Here is the body of the support that takes all the thrust of a ball screw: 3.9 kN both ways, 4.5 kN if the motor stalls. It carries two angular contact bearings, 32 mm outside and 18 mm wide together.

Datum is the machine plate's face; plus is towards the nut. The plate is 20 mm thick, bored 40 mm, with four M5 threads on a 50 mm circle at 45 degrees. The bearings lie from −10.3 to +7.7 mm.

A lid closes the nut's side. It has a 31.97 mm spigot that reaches down to the bearings, a plate that starts at +10 mm, 9.5 mm holes through which the M5 heads pass, and four M3 x 8 screws on a 40 mm circle at 0 and 90 degrees, whose heads seat 1.8 mm above the plate's underside. A 28 x 4 mm shaft seal goes in at the motor's side. Across the axis there is room for 70 x 60 mm. Yearly need: 2,000.

Thrust towards the motor goes through a shoulder in the bore into the flange and the plate; thrust the other way goes through the lid's screws. I choose C45, turned, milled square, drilled and blackened. The pilot is turned first and then held in soft jaws while the bearing bore is cut from the other side, so that the two run true to each other.

The bore is 32 mm down to the shoulder at −10.3 mm and 28 mm beyond it, where it also seats the seal. The shoulder's ring is about 190 mm², so 4.5 kN presses it with 24 MPa.

The pilot is 39.98 mm and 17 mm long, with 3.5 to 4 mm of wall round the bearings. A relief of 39 mm next to the flange lets the flange sit flat on the plate.

The flange is 52 mm square and 9.3 mm thick. It ends 0.7 mm short of the lid's plate, so the lid clamps the bearings and not the housing. The M5 heads sit 0.3 mm deep in it. The M3 holes are 7.8 mm deep and take 8 − 1.8 − 0.7 = 5.5 mm of screw.

The model, in CadQuery:

```python
"""Fixed housing."""

import cadquery as cq

CLEARANCE = {3: 3.4, 4: 4.5, 5: 5.5, 6: 6.6}
COUNTERBORE = {3: 6, 4: 7.5, 5: 9.5}
BEARING_D = 32
BEARING_W = 9
SEAL_D = 28
EDGE = 0.5
G6 = 0.02
SQUARE, CORNER_D, PILOT_D, MOUNT_PCD = 52, 63, 40, 50
FIXED_T, FIXED_PILOT, LID_T, FIXED_SINK = 15, 17, 5, 6
PILOT_RELIEF_D, PILOT_RELIEF_W = 39, 1.5
SPIGOT_L, LID_GAP = 2.3, 0.7  # a matched pair is up to 0.5 narrower than drawn (ISO 492), and the spigot still clamps it
FIXED_FLANGE = FIXED_T - LID_T - LID_GAP
LID_PCD = 40
LID_DRILL = 7.8
COLLAR_L = 7.5
BEARINGS_Z = -COLLAR_L - 2 * BEARING_W
LID_Z = -COLLAR_L + SPIGOT_L
FIXED_Z = LID_Z - LID_GAP - FIXED_FLANGE


def turned(points):
    """A turned piece, from the (diameter, z) pairs of its half section."""
    return (
        cq.Workplane("XZ")
        .polyline([(d / 2, z) for d, z in points])
        .close()
        .revolve(360, (0, 0, 0), (0, 1, 0))
    )


def drilled(d, depth):
    """A blind hole with its drill point, down from z = 0."""
    return turned([(0, 0), (d, 0), (d, -depth), (0, -depth - 0.18 * d)])


shoulder = BEARINGS_Z - FIXED_Z

flange = (
    cq.Workplane("XY")
    .circle(CORNER_D / 2)
    .extrude(FIXED_FLANGE)
    .intersect(cq.Workplane("XY").box(SQUARE, SQUARE, FIXED_FLANGE, centered=(True, True, False)))
)
relief = cq.Workplane("XY").circle(PILOT_RELIEF_D / 2).extrude(-PILOT_RELIEF_W)
pilot = (
    cq.Workplane("XY", origin=(0, 0, -PILOT_RELIEF_W))
    .circle((PILOT_D - G6) / 2)
    .extrude(-(FIXED_PILOT - PILOT_RELIEF_W))
    .faces("<Z")
    .edges()
    .chamfer(EDGE)
)
bore = turned([(0, -FIXED_PILOT), (SEAL_D + 2 * EDGE, -FIXED_PILOT), (SEAL_D, EDGE - FIXED_PILOT), (SEAL_D, shoulder),
               (BEARING_D, shoulder), (BEARING_D, FIXED_FLANGE - EDGE), (BEARING_D + 2 * EDGE, FIXED_FLANGE), (0, FIXED_FLANGE)])

housing = (
    flange.union(relief)
    .union(pilot)
    .cut(bore)
    .faces(">Z")
    .workplane(origin=(0, 0, 0))
    .polarArray(MOUNT_PCD / 2, 45, 360, 4)
    .cboreHole(CLEARANCE[5], COUNTERBORE[5], FIXED_SINK - LID_T - LID_GAP)
)

lid_hole = drilled(3, LID_DRILL).translate((LID_PCD / 2, 0, FIXED_FLANGE))
for i in range(4):
    housing = housing.cut(lid_hole.rotate((0, 0, 0), (0, 0, 1), 90 * i))

result = housing
```
